- Purpose: the mouth in a robotic mower's tail that takes the charging station's tongue and holds two spring contacts.
- Datum: the ground under the drive axle, x toward the tail, z up, mm.
- Tongue: 71 wide, middle at z 158, enters from behind.
- Contacts: bronze strips, 9 wide, that lie on a wall facing rearward at x 324.5. Each is held by a 2.9 mm screw at (±47, 158.3). A tab, 2.8 x 0.46, points forward at y ±55 and takes a push-on receptacle, 3 x 5 x 14, ahead of the wall.
- Skirt below: a deck at z 149, with pilot holes for 4.2 mm screws at (315, ±60). Its tail is rounded and ends near x 361.
- Shell above: a notch 180 wide at z 135 and 116 wide at z 170, which shifts 1.5 every way and 6 rearward.
- Load: the mower can push onto the tongue with 76 N.
- Rain, hose, sun. 60,000 a year.

The port is a funnel with a closed back, moulded in ASA because it sits in the open tail. Its outline is a trapezium, 147 mm wide at the deck and 113 mm at the top when measured to sharp corners. They are rounded by 4 mm, so the port is about 137 mm at its widest. This shape follows the shell's notch and leaves 2.5 mm above it, more than the shell's play. The mouth is cut to a curve that follows the rounded tail.

All shapes draw along x. The core leaves rearward out of the funnel, whose walls thin from 3 mm to about 2.2 mm at the mouth, and the half that shapes bosses and feet leaves forward. So the feet have slots open to the front instead of closed holes. When the tongue pushes, the closed ends of the slots bear on the screws.

The back wall is 2.5 mm. Behind each contact a boss 8 mm long gives the small screw its grip. A slot of 2.8 x 3.6 mm passes the tab and leaves room for its bend.

CAD program (CadQuery, mm):

```python
"""Charging port."""

import math
import cadquery as cq

THIN = 2.5
DRAFT = 1
COVE = 1.6
THIN_COVE = 1.2
CLEAR = 4.5
SMALL_PILOT = 2.3
SMALL_BOSS = 6.4
SKIRT_TOP = 149
PORT_X, PORT = 322, [(73.5, SKIRT_TOP), (56.5, 167.5)]
PORT_SCREW = (315, 60)
STRIP_Y = 47
STRIP_Z = 158.3
STRIP_TAG = 8
TAB_SLOT = (2.8, 3.6)


def rod(start, way, length, d, draft):
    """A round of diameter d at its start, which narrows by the draft."""
    tip = d / 2 - length * math.tan(math.radians(draft))
    return cq.Solid.makeCone(d / 2, tip, length, cq.Vector(*start), cq.Vector(*way))


def port_section(inset, radius):
    """The port's outline in (y, z), moved inward by the inset, with round corners."""
    (low, z0), (high, z1) = PORT
    slope = (low - high) / (z1 - z0)
    side = inset * math.hypot(1, slope)
    bottom, top = z0 + inset, z1 - inset
    y0 = low - slope * inset - side
    y1 = high + slope * inset - side
    points = [(-y0, bottom), (y0, bottom), (y1, top), (-y1, top), (-y0, bottom)]
    return cq.Sketch().polygon(points).vertices().fillet(radius).reset()


def port_tube(depth, x0, draft):
    """The charging port's funnel, or its inside at that depth, from x0 rearward; it narrows by the draft."""
    length = 375 - x0
    radius = max(4 - depth, COVE)
    front = port_section(depth, radius)
    rear = port_section(depth + length * math.tan(math.radians(draft)), radius)
    return (
        cq.Workplane("YZ", origin=(x0, 0, 0))
        .placeSketch(front, rear.moved(cq.Location((0, 0, length))))
        .loft(ruled=True)
    )


tail, back = 363 + 1.5, PORT_X + THIN

port = (
    port_tube(0, PORT_X, 0.6)
    .intersect(rod((tail - 205, 0, 190), (0, 0, -1), 60, 404, -2))
    .cut(port_tube(3, back, -0.6))
)
port = port.edges().filter(lambda e: abs(e.Center().x - back) < 0.01).fillet(THIN_COVE)

# slotted feet
x, y = PORT_SCREW
wedge = (
    cq.Workplane("XZ")
    .polyline([
        (x - 3, SKIRT_TOP),
        (PORT_X + 1, SKIRT_TOP),
        (PORT_X + 1, SKIRT_TOP + THIN + 0.08),
        (x - 3, SKIRT_TOP + THIN - 0.06),
    ])
    .close()
    .extrude(90, both=True)
)
for foot_y in (y, -y):
    foot = (
        cq.Workplane("XY", origin=(0, foot_y, 140))
        .polyline([(x - 3, -4.3), (PORT_X + 1, -4.5), (PORT_X + 1, 4.5), (x - 3, 4.3)])
        .close()
        .extrude(20)
        .intersect(wedge)
    )
    port = port.union(foot)

slot_length = 12
slots = (
    cq.Workplane("XY", origin=(x + CLEAR / 2 - slot_length / 2, 0, 140))
    .pushPoints([(0, y), (0, -y)])
    .slot2D(slot_length, CLEAR)
    .extrude(20)
)
port = port.cut(slots)

for side in (1, -1):
    port = port.union(rod((PORT_X, side * STRIP_Y, STRIP_Z), (-1, 0, 0), 8, SMALL_BOSS + 0.4, DRAFT))
    port = port.cut(rod((back, side * STRIP_Y, STRIP_Z), (-1, 0, 0), 12, SMALL_PILOT + 0.1, 0.55))

tab_y = STRIP_Y + STRIP_TAG - 0.4
tabs = (
    cq.Workplane("YZ", origin=(PORT_X, 0, STRIP_Z))
    .pushPoints([(tab_y, 0), (-tab_y, 0)])
    .rect(*TAB_SLOT)
    .extrude(THIN)
)
port = port.cut(tabs)

result = port
```
